The operator of a wire feeder sets the pressure on each pair of rolls with a hand knob on an upright rod. Measured from the face of the spring seat on which the spring stands, the rod ends at 38 mm and has an M6 thread over its last 20 mm; round it stands a spring 13 mm across, 30.5 mm long when free, with a rate of 20 N/mm, which must give about 90 N in normal use and never more than about 150 N, however hard the knob is turned. The seat is of brass, 17 mm across, with a collar 8.6 mm across that reaches 4 mm up inside the spring; it stands on the upper roll's aluminium arm, which the welding wire makes live. A folding hood closes round the knob at 20 to 22 mm with a slot 23 mm wide, and the knob must be turned by bare fingers with the hood shut; 3,000 a year.

Limiting the force is the main task. The spring sits in a pocket 23 mm deep. Without a stop, the knob's rim meets the spring seat when the spring is squeezed by 30.5 − 23 = 7.5 mm, or 150 N, but further turning presses the rim straight onto the seat, past the spring: 1 N m from the fingers makes about 500 N. So the knob has a stop: a steel pin 5 mm across and 7 mm long, pressed to the bottom of the thread's core hole, 44 mm from the rim. The rod's end then meets the pin while the rim is still 1 mm off the seat, with the spring at 24 mm and 130 N. Backed off two turns from there, the spring is 26 mm long and gives 90 N.

The pocket is 14 mm wide, 0.5 mm clear of the spring all round, and leaves a 3 mm wall in a 20 mm knob, which passes the hood's slot. Above it 18 mm of M6 thread grips the rod over 12 mm in normal use, two diameters, and over 14 mm when screwed home against the pin.

At 52 mm long, the knob stands about 33 mm above the hood, and its upper part is knurled for the fingers. It is turned from black glass-filled nylon bar (PA66-GF30), and bored and tapped from one end. Anodised aluminium is not safe for bare fingers here: rod, spring and seat join the knob to the live welding wire, and an anodic film, about 0.02 mm thick, wears off the knurl. The nylon puts at least 3 mm of insulation between that metal and the fingers, and is strong enough: 1 N m against the pin puts only about 5 MPa on its thread.

The model, in build123d, with the stop pin in place:

```python
"""Pressure knob of black PA66-GF30, drawn in one with its steel stop pin. Its upper 30 mm are knurled, which is not drawn. z = 0 is its rim, 3 mm above the spring seat's face in normal use."""

import math
from collections import namedtuple
from build123d import *

def sin(degrees):
    return math.sin(math.radians(degrees))


def tan(degrees):
    return math.tan(math.radians(degrees))


def point(frame, *xyz):
    return (frame * Location(Vector(*xyz))).position


def heading(frame, *xyz):
    return point(frame, *xyz) - frame.position


def stepped(start, *steps, bore=False, lead=0.4):
    """(diameter, z) points of a shaft or bore from (diameter, z where it ends) steps, with a lead-in on each outer corner."""
    way = 1 if bore else -1
    beside = [None, *(d for d, _ in steps), None]
    points, z0 = [], start
    for k, (d, z1) in enumerate(steps):
        before, after = (other is None or (other - d) * way > 2 * lead for other in (beside[k], beside[k + 2]))
        points += [(d + 2 * way * lead, z0), (d, z0 + lead)] if before else [(d, z0)]
        points += [(d, z1 - lead), (d + 2 * way * lead, z1)] if after else [(d, z1)]
        z0 = z1
    return points


Z = Vector(0, 0, 1)
HOME = Location()
Thread = namedtuple("Thread", "pitch core clear head key flats hex_high")  # ISO 261, 273, 4762, 4017
METRIC = {3: Thread(0.5, 2.5, 3.4, 5.5, 2.5, 5.5, 2), 4: Thread(0.7, 3.3, 4.5, 7, 3, 7, 2.8), 5: Thread(0.8, 4.2, 5.5, 8.5, 4, 8, 3.5),
          6: Thread(1, 5, 6.6, 10, 5, 10, 4), 8: Thread(1.25, 6.8, 9, 13, 6, 13, 5.3), 10: Thread(1.5, 8.5, 11, 16, 8, 16, 6.4),
          12: Thread(1.75, 10.2, 13.5, 18, 10, 18, 7.5), 14: Thread(2, 12, 15.5, 21, 12, 21, 8.8), 16: Thread(2, 14, 18, 24, 14, 24, 10)}
Seat = namedtuple("Seat", "at way d depth fit", defaults=(False,))
LEAD_IN = 0.5
ROD_STEM = 6
SEAT_LIFT = 3
PRESSURE_COIL = 13
PRESSURE_FITTED = 26
GRIP_D = 20
GRIP_LONG = 52
GRIP_THREAD = 18
GRIP_POCKET = PRESSURE_FITTED - SEAT_LIFT
PRESSURE_KNOB = stepped(0, (GRIP_D, GRIP_LONG), lead=0.8), []
GRIP_BORES = [Seat(Z * 0, -Z, PRESSURE_COIL + 1, GRIP_POCKET), Seat(Z * 0, -Z, ROD_STEM, GRIP_POCKET + GRIP_THREAD)]
GRIP_CORE = Seat(Z * 0, -Z, METRIC[ROD_STEM].core, GRIP_POCKET + GRIP_THREAD + 3)
ROD_END, STOP_GAP = 38, 1  # above the spring seat's face: the rod's end, and the knob's rim when it is screwed home
STOP_PIN = [(METRIC[ROD_STEM].core, z) for z in (ROD_END - STOP_GAP, GRIP_CORE.depth)]  # pressed in; the rod's end meets it
CUT = Mode.SUBTRACT


def outline(corners):
    """A face inside corners (u, v), or (u, v, radius) where they are rounded."""
    spots, turns = [Vector(c[0], c[1]) for c in corners], []
    for k, corner in enumerate(corners):
        here = spots[k]
        if len(corner) < 3 or not corner[2]:
            turns.append([here])
            continue
        back, on = (spots[k - 1] - here).normalized(), (spots[(k + 1) % len(spots)] - here).normalized()
        half, radius = back.get_angle(on) / 2, corner[2]
        turns.append([here + back * radius / tan(half), here + (back + on).normalized() * (radius / sin(half) - radius), here + on * radius / tan(half)])
    edges = []
    for turn, following in zip(turns, turns[1:] + turns[:1]):
        if len(turn) == 3:
            edges.append(Edge.make_three_point_arc(*turn))
        if (following[0] - turn[-1]).length > 1e-6:
            edges.append(Edge.make_line(turn[-1], following[0]))
    face = Face(Wire(edges))
    return face if face.normal_at().Z > 0 else outline(corners[::-1])


def spun(corners, at=HOME, mode=Mode.ADD):
    """Revolves (radius, z) corners about the z of a place."""
    revolve(at * (Plane.XZ * outline(corners)), Axis(at.position, heading(at, Z)), mode=mode)


def turned(outside, bore=(), at=HOME, mode=Mode.ADD):
    inside = bore or [(0, outside[0][1]), (0, outside[-1][1])]
    spun([(d / 2, z) for d, z in [*outside, *inside[::-1]]], at, mode)


def sink(seats):
    tools = []
    for seat in seats:
        mouth = Plane(seat.at, z_dir=-seat.way)
        tools.append(Solid.make_cylinder(seat.d / 2, seat.depth, mouth))
        if seat.fit:
            tools.append(Solid.make_cone(seat.d / 2 + LEAD_IN, seat.d / 2, LEAD_IN, mouth))
    for tool in tools:
        add(tool, mode=CUT)


def drill(*holes):
    """Blind holes that end in the drill's point."""
    for hole in holes:
        radius = hole.d / 2
        spun([(0, 0), (radius, 0), (radius, hole.depth), (0, hole.depth + radius * tan(31))], Location(Plane(hole.at, z_dir=-hole.way)), CUT)


with BuildPart() as knob:
    turned(*PRESSURE_KNOB)
    drill(GRIP_CORE)
    sink(GRIP_BORES)
    turned(STOP_PIN)

result = knob.part
```
